Two battery holders on an indoor rover need a common seat, which also props the lid above them. Datum: the rover's middle at floor level, x left, y rear, in mm. The twin holder, 74 x 40.8, is centred at (-49.5, -36), with M3 screws at (-64.5, -26.4) and (-34.5, -45.6). The single one, 74 x 21.6, is centred at (-36, -3.6), with screws at (-51, -3.6) and (-21, -3.6). All four screws run on into the floor.

The holders' clips spread 0.8 when a cell goes in, and the front cell lifts out with its edge at y -54.8. The shut lid's underside is 29 up and its front edge at y -58; it weighs about 1 N. A 40 x 18 protection board is taped upright facing the rear, centred at x -33, 13 up. A hex key must reach a screw ahead of the carrier at x -25, 12.25 up. One is made a year.

The loads are tiny, so this part is mostly about clearances. PLA, printed on its floor, is stiff and simple enough.

A 2 mm floor lies under both holders, and their own screws clamp it down. The front wall is 6 mm thick and stands 1.6 mm from the twin holder, twice what the clips spread. It is 20 mm high, but drops to 8 from x -30 on, so that the key passes over it.

The lid rests at two places, both 29 mm up. At the rear, a 56 mm wide wall carries it and gives the protection board a flat back. At the front, a narrow rest leans 2 mm in under the lid's edge. It ends at y -56, which leaves 1.2 mm for the front cell to come out. The twin holder therefore has to go in slightly from behind.

CAD program (build123d, mm):

```python
"""Cell carrier."""

from build123d import *

M3_CLEAR = 3.4
TYRE_D = 90
AXLE_Z = TYRE_D / 2
BASE_T = 5
UNDER = AXLE_Z + 18
FLOOR = UNDER + BASE_T
HINGE_Z = 97
CELL_PITCH = 19.2
TWIN_AT = (-49.5, -36)
SINGLE_AT = (-36, -3.6)  # third cell
HOLDER_SCREW_X = 15
CARRIER_X, CARRIER_Y, CARRIER_FLOOR = (-76.5, 1), (-64, 14), 2
CARRIER_WALL, CARRIER_FRONT_H = 6, 20  # 1.6 clear of the holder's clips, which spread 0.8
CARRIER_HOLE_X, CARRIER_HOLE_D = -46, 2.5  # a spare hole in the front wall's top; nothing goes in it
CARRIER_FRONT_END, KEY_NOTCH_H = -19, 8  # the wall is low behind the screw ahead of the carrier, for its key
REST_X, FRONT_REST_X, FRONT_REST_LIP = (-68, -12), (-38, -30), 2  # the shut lid lies on these, clear of the cells
TWIN_SCREWS = [(-HOLDER_SCREW_X, CELL_PITCH / 2), (HOLDER_SCREW_X, -CELL_PITCH / 2)]
SINGLE_SCREWS = [(-HOLDER_SCREW_X, 0), (HOLDER_SCREW_X, 0)]
MIN_Z = (Align.CENTER, Align.CENTER, Align.MIN)


def shifted(points, by):
    return [(x + by[0], y + by[1]) for x, y in points]


def block(x0, x1, y0, y1, z0, z1, mode=Mode.ADD):
    """A box between two corners, in the part that is being built."""
    with Locations((x0, y0, z0)):
        Box(x1 - x0, y1 - y0, z1 - z0, align=Align.MIN, mode=mode)


def round_bar(d, z0, z1, at=((0, 0),), mode=Mode.ADD):
    """Upright cylinders from z0 to z1, in the part that is being built."""
    with Locations(*[(x, y, z0) for x, y in at]):
        Cylinder(d / 2, z1 - z0, align=MIN_Z, mode=mode)


(x0, x1), (y0, y1) = CARRIER_X, CARRIER_Y
back, top = y0 + CARRIER_WALL, HINGE_Z - FLOOR
with BuildPart() as carrier:
    with BuildSketch(Plane.YZ.offset(x0)) as front:
        with Locations((y0, 0)):
            Rectangle(CARRIER_WALL, CARRIER_FRONT_H, align=Align.MIN)
        fillet(front.vertices().group_by(Axis.Y)[-1].sort_by(Axis.X)[0], 2)
    extrude(amount=FRONT_REST_X[1] - x0)
    round_bar(CARRIER_HOLE_D, CARRIER_FRONT_H - 6, CARRIER_FRONT_H, [(CARRIER_HOLE_X, back - 2.6)], Mode.SUBTRACT)
    block(x0, CARRIER_FRONT_END, y0, back, 0, KEY_NOTCH_H)
    block(x0, CARRIER_FRONT_END, y0, y1, 0, CARRIER_FLOOR)
    block(x0, x1, SINGLE_AT[1] - CELL_PITCH / 2 - 1, y1, 0, CARRIER_FLOOR)
    block(x0, REST_X[1], y1 - CARRIER_WALL, y1, 0, CARRIER_FRONT_H)
    block(*REST_X, y1 - CARRIER_WALL, y1, 0, top)
    # The front rest reaches under the lid above the clips, 1.2 clear of the cell's way
    with BuildSketch(Plane.YZ.offset(FRONT_REST_X[0])):
        Polygon((y0 + 2, CARRIER_FRONT_H), (back, CARRIER_FRONT_H), (back + FRONT_REST_LIP, top - 3), (back + FRONT_REST_LIP, top),
                (y0 + 2, top), align=None)
    extrude(amount=FRONT_REST_X[1] - FRONT_REST_X[0])
    round_bar(M3_CLEAR, 0, CARRIER_FLOOR, shifted(TWIN_SCREWS, TWIN_AT) + shifted(SINGLE_SCREWS, SINGLE_AT), Mode.SUBTRACT)

result = carrier.part
```
